Two signal contacts in a car's charging connector tell car and charger that they are connected. They must make last and break first, so that the mains is off before its own contacts part. They carry 12 mA at most.

Depths from the connector's rim:

- Car's pin: 3 mm across. The signal contact's tip lies at 13 mm; the mains contacts' tips lie at 8 and 10 mm.
- Plastic nose: a bore from 6.4 mm at depth 45.5 to 5.7 mm at the tip. A seat at its back, 7.4 mm wide and 4.3 mm deep, takes an O-ring of 1.5 mm cord, squeezed 20%.
- Retaining plate at depth 45.5: 3 mm thick, 4.4 mm hole. It bears the push of the pin.
- Wire: up to 0.5 mm², crimped behind the plate.

Needed: 60,000 a year, for damp air at -25 to +40 C.

The contact is turned from free-cutting brass, milled to a fork and silver plated, so that the small signal meets no oxide.

A 3 mm pin needs a grip at the mouth and free room behind it. Boring an undercut through a 2.7 mm mouth would be awkward. Instead, a cross slot 3.175 mm wide clears the pin behind a 3 mm lip, and a 1.587 mm slot splits the lip. These are the widths of 1/8 and 1/16 inch cutters. The pin is wider than the mouth, so it bears on the edges of the narrow slot, 1.092 mm to each side of the middle. The two fingers left each spread by √(1.5² - 1.092²) - 0.7935 = 0.235 mm, with about 3 x 97,000 x 0.54 x 0.235 / 15² = 164 MPa at the root, which half-hard brass bears elastically.

The body is 5 mm across and leaves 1.2 mm in the seat for the 1.5 mm O-ring. A 7.2 mm flange rests on the plate against the pin's push. The 4 mm barrel passes through, with a 1.2 mm hole for the wire. Only the barrel is annealed, so that it doesn't crack when crimped and the fingers stay springy.

CAD program (build123d, mm):

```python
"""Pilot socket."""

from math import radians, tan
from build123d import *

CUT = Mode.SUBTRACT
POWER = [(16, 0), (-16, 0)]
EARTH = [(0, 0)]
PILOTS = [(-8, 11.2), (8, 11.2)]
NOSE_BACK = -45.5
SOCKETS = {"power": dict(at=POWER, tower=13.8, pin=6, body=8.5, tip=-10, bore=5.7, deep=25, wire=2.4),
           "earth": dict(at=EARTH, tower=13.8, pin=6, body=8.5, tip=-8, bore=5.7, deep=27, wire=2.4),
           "pilot": dict(at=PILOTS, tower=9.3, pin=3, body=5, tip=-13, bore=2.7, deep=5, wire=1.2)}
SOCKET_END = -57
BARREL_D = 4
SOCKET_FLANGE = 2
FINGER_ROOT, LIP_L, SLIT, RELIEF_D, FORK, FORK_MOUTH = -31, 3, 0.5, 6.2, 3.175, 1.587


def turned(profile):
    """A solid of revolution about z from (radius, z) corners."""
    return Solid.revolve(Face(Wire.make_polygon([(r, 0, z) for r, z in profile])), 360, Axis.Z)


def socket_profile(s):
    """Radius and z of a socket's outside, from its mouth at z = 0: fingers, flange, crimp barrel."""
    body, flange, back, end = s["body"] / 2, s["body"] / 2 + 1.1, NOSE_BACK - s["tip"], SOCKET_END - s["tip"]
    return [(body - 0.3, 0), (body, -0.3), (body, back + SOCKET_FLANGE), (flange, back + SOCKET_FLANGE), (flange, back), (BARREL_D / 2, back), (BARREL_D / 2, end)]


s = SOCKETS["pilot"]

outside, bore, wire, point = socket_profile(s), s["bore"] / 2, s["wire"] / 2, tan(radians(31))
end, root = outside[-1][1], FINGER_ROOT - s["tip"]
with BuildPart() as piece:
    add(turned([(0, end + 8 + wire * point), (0, -s["deep"] - bore * point), (bore, -s["deep"]), (bore, -0.4), (bore + 0.4, 0),
                *outside, (wire, end), (wire, end + 8)]))
    if s["pin"] > FORK:  # four fingers, relieved behind the lip that grips the pin
        add(turned([(0, -LIP_L), (bore, -LIP_L), (RELIEF_D / 2, -LIP_L - 1), (RELIEF_D / 2, root - 0.5), (bore, root - 0.75), (0, root - 0.75)]), mode=CUT)
        with Locations(Rot(), Rot(Z=90)):
            Box(2 * s["body"], SLIT, -2 * root, mode=CUT)
    else:  # a fork of two fingers
        with BuildSketch(Plane.YZ):
            SlotCenterPoint((0, (root - LIP_L - FORK / 2) / 2), (0, root), FORK)
            Rectangle(FORK_MOUTH, 2 * LIP_L + FORK)
        extrude(amount=s["body"], both=True, mode=CUT)

result = piece.part
```
